This flat frame lies in the belly of a six-rotor drone and ties together its arms, legs and battery box. We need 200 a year. Datum: centre of the aircraft, x to the left, y to the rear, in mm.

- Six arm blocks stand on it, one M4 screw each at radius 94, every 60° from +x. At full thrust each pulls outward with 600 N.
- The battery box hangs from M4 threads at (±77, ±40) and (±77, -26). With payload it puts 250 N on them in a hard landing.
- Leg sockets bolt to its underside with M3 screws at (±78, ±6) and (±85, ±14). A separate beam on top takes the legs' bending.
- M3 supports: circuit board at (±39, ±22.5), fuse at (±28, 79).
- A cable plug needs a 14 mm hole at (0, -45).
- It drops through a hexagonal hatch, 188 across flats, with corners of radius 29 on the arm axes.
- Keep it light; it may get damp.

The arms pull outward at six corners, so the frame is a wheel whose rim works as a tie. It is laser-cut from 2 mm 6061-T6 sheet, 186 mm across flats, then tumbled and anodised.

The rim is 21 mm wide at the flats. A straight line between two arm screws passes 81.4 mm from the centre, and the rim's middle lies at 82.5 mm, so the pull hardly bends it. Six pulls of 600 N put 600 N of tension in the rim. Beside a box hole about 14 x 2 mm of metal is left, which gives some 22 MPa.

Six 13 mm spokes run between the arms, and four of them carry the board's supports. The rest is cut away for weight. The cable hole sits on a spoke, so the metal widens there to leave 6.5 mm all round. Window corners have 3 mm radii.

The M4 and M3 threads are clinched standoffs in 7.1 and 4.2 mm holes, because 2 mm of sheet is too thin to tap well. Four of the M4 holes depart from the brief: they sit at (±75.5, ±39), 8.1 mm from the edge. At (±77, ±40) their centres would lie only 6.3 mm from it, and a clinched M4 standoff needs about 8 mm, or the edge bulges and the standoff loses grip. The designers of the battery box and of the belly are asked to move their four matching holes inward too, by 1.5 mm in x and 1 mm in y; the box doesn't fit this frame otherwise. The two holes at (±77, -26) stay, 9.3 mm from the nearest window.

The part in CadQuery (millimetres):

```python
"""Floor frame; z counts up from the plane of the arms, which lies 25.5 mm above the frame's underside."""

import math
import cadquery as cq

ARMS = 6
ARM_STEP = 360 / ARMS
CLEAR = {2: 2.4, 2.5: 2.9, 3: 3.4, 4: 4.5}  # clearance holes
BELLY_Z = -28
SEAM_FLAT = 106
SEAM_CORNER = 41
FRAME_Z, FRAME_T, FRAME_FLAT, FRAME_HUB, FRAME_RIM, FRAME_SPOKE = BELLY_Z + 2.5, 2, 93, 18, 72, 13
FOOT_SCREW_R = 94
LEG_SCREW_SPOTS = ((78, 6), (85, 14))
BOX_SCREW_X = 75.5  # a clinched M4 standoff needs about 8 mm from its centre to the edge
BOX_SCREW_Y = 39
BRACE_SCREW_X = 77
BRACE_SCREW_Y = -26
CLINCH_HOLE = 4.2
CLINCH_M4 = 7.1
GIMBAL_Y = -45
LEAD_HOLE = 14
BOARD_SCREW_X = 39
BOARD_SCREW_Y = 22.5
FUSE_Y = 79
FUSE_SCREW_X = 28
SIDES = (-1, 1)


def polar(r, angle):
    return r * math.cos(math.radians(angle)), r * math.sin(math.radians(angle))


def corners(x, y):
    return [(-x, -y), (x, -y), (x, y), (-x, y)]


def hexagon(flat, thickness, z=0):
    """The hatch's six-sided outline, offset to this radius at the flats."""
    return (
        cq.Workplane("XY", origin=(0, 0, z))
        .polygon(ARMS, 2 * flat / math.cos(math.pi / ARMS))
        .extrude(thickness)
        .edges("|Z")
        .fillet(SEAM_CORNER + flat - SEAM_FLAT)
    )


LEG_SCREWS = [(side * x, way * y) for side in SIDES for x, y in LEG_SCREW_SPOTS for way in SIDES]
BOX_SCREWS = corners(BOX_SCREW_X, BOX_SCREW_Y) + [(side * BRACE_SCREW_X, BRACE_SCREW_Y) for side in SIDES]
BOARD_SCREWS = corners(BOARD_SCREW_X, BOARD_SCREW_Y)
FUSE_SCREWS = [(side * FUSE_SCREW_X, FUSE_Y) for side in SIDES]
FOOT_SCREWS = [polar(FOOT_SCREW_R, ARM_STEP * k) for k in range(ARMS)]

windows = (
    cq.Workplane("XY", origin=(0, 0, FRAME_Z))
    .circle(FRAME_RIM)
    .circle(FRAME_HUB)
    .extrude(FRAME_T)
    .polarArray(FRAME_RIM, 0, 360, ARMS)
    .rect(2 * (FRAME_RIM - FRAME_SPOKE), FRAME_SPOKE)
    .cutBlind(FRAME_T)
    .rotate((0, 0, 0), (0, 0, 1), ARM_STEP / 2)
    .pushPoints([(0, GIMBAL_Y)])
    .circle((LEAD_HOLE + FRAME_SPOKE) / 2)
    .cutBlind(FRAME_T)
    .edges("|Z")
    .fillet(3)
)

frame = hexagon(FRAME_FLAT, FRAME_T, FRAME_Z).cut(windows)
for d, spots in (
    (CLINCH_M4, BOX_SCREWS),
    (CLINCH_HOLE, BOARD_SCREWS + FUSE_SCREWS),
    (CLEAR[4], FOOT_SCREWS),
    (CLEAR[3], LEG_SCREWS),
    (LEAD_HOLE, [(0, GIMBAL_Y)]),
):
    frame = frame.pushPoints(spots).circle(d / 2).cutBlind(FRAME_T)

result = frame
```
